In a small gearbox that charges a breaker's spring, this is the first shaft after the motor: it carries one wheel and drives the next at 5:1. We need 3,000 a year.

Positions run along the shaft from the outer face of the first gearbox plate. Bronze bushes with a 5 mm bore fill 0 to 4 and 27 to 31. The carried wheel has a 7 mm bore and sits at 16 to 21; it must not slip or wander. The driven wheel has 60 teeth of module 0.8, a pressure angle of 20° and a profile shift of -0.3. It lies at 21.5 to 26.5, its axis 28.8 mm away.

At the motor's current limit the shaft carries 0.25 N m. It runs at 1,500 rpm for 4.5 s a charge, in grease, for 15,000 charges.

A ratio of 5:1 to 60 teeth means 12 teeth, and 0.8 x 72 / 2 gives the 28.8 mm. Twelve teeth cut plainly at 20° would be undercut; a shift of +0.3 avoids that and balances the wheel's -0.3.

The tooth force is small, 0.25 N m / 4.8 mm = 52 N. Wear counts more: 25 turns a second for 4.5 s, 15,000 times, is 1.7 million turns. I make teeth and shaft in one piece of 16MnCr5, turned, hobbed and case-hardened, and then grind the journals and the wheel's seat.

The teeth run from 21 to 26.9, a little wider than the driven wheel. Their end face is the stop for the carried wheel, which is pressed onto a seat of 7.03 mm. The journals are 4.94 mm in the 5 mm bushes. Shoulders at 4.1 and 26.9 leave 0.1 mm to each bush, so no rings are needed.

The model, in CadQuery:

```python
"""First pinion, along x. The outer face of the first gearbox plate, the brief's 0, is at x = 104."""

import cadquery as cq
from math import acos, cos, degrees, pi, radians, sin, tan


def polar(centre, r, angle):
    return (centre[0] + r * cos(radians(angle)), centre[1] + r * sin(radians(angle)))


def grown(ends, by):
    return (ends[0] - by, ends[1] + by)


O = (0, 0)
CASE_X = 135
PINION_TEETH = 12
PROFILE_SHIFT = 0.3
BACKLASH = 0.04
MODULES = (1, 0.8, 0.8, 0.6)
GEARBOX_X = (104, CASE_X)
WHEEL_X, PINION_X = [(109, 119), (120, 125), (125.5, 130.5), (120, 125)], [(108.1, 120), (119.7, 125.5), (125, 130.9), (118, 125)]
JOURNAL_D = 5
JOURNAL_L = 4
WHEEL_BORE = 7
FIT, TIGHT = 0.06, 0.03  # off a running shaft; onto a pressed one


def rod(d, ends):
    return cq.Workplane("YZ", origin=(ends[0], 0, 0)).circle(d / 2).extrude(ends[1] - ends[0])


def gear(module, teeth, ends):
    """Involute teeth of 20 degrees, the first along the first axis."""
    shift, pitch, step = PROFILE_SHIFT, module * teeth / 2, 360 / teeth
    base, tip, root = pitch * cos(radians(20)), pitch + module * (1 + shift), pitch + module * (shift - 1.25)

    def involute(r):
        pressure = acos(min(1, base / r))
        return tan(pressure) - pressure

    half = (pi / 2 + 2 * shift * tan(radians(20)) - BACKLASH / module) / teeth + involute(pitch)
    flank = [(r, degrees(half - involute(r))) for r in (tip - 0.39 * module * k for k in range(6))]

    r, angle = flank[-1]
    outline = cq.Workplane("YZ", origin=(ends[0], 0, 0)).moveTo(*polar(O, r, -angle))
    for k in range(teeth):
        middle = k * step
        lead = [polar(O, r, middle - angle) for r, angle in reversed(flank)]
        trail = [polar(O, r, middle + angle) for r, angle in flank]
        following = polar(O, flank[-1][0], middle + step - flank[-1][1])
        outline = (
            outline.spline(lead[1:], includeCurrent=True)
            .threePointArc(polar(O, tip, middle), trail[0])
            .spline(trail[1:], includeCurrent=True)
            .threePointArc(polar(O, root, middle + step / 2), following)
        )
    return outline.close().extrude(ends[1] - ends[0])


stage = 2

result = (
    rod(JOURNAL_D - FIT, grown(GEARBOX_X, -0.3))
    .union(rod(WHEEL_BORE - 0.4, grown(GEARBOX_X, -JOURNAL_L - 0.1)))
    .union(rod(WHEEL_BORE + TIGHT, WHEEL_X[stage + 1]))
    .union(gear(MODULES[stage], PINION_TEETH, PINION_X[stage]))
)
```
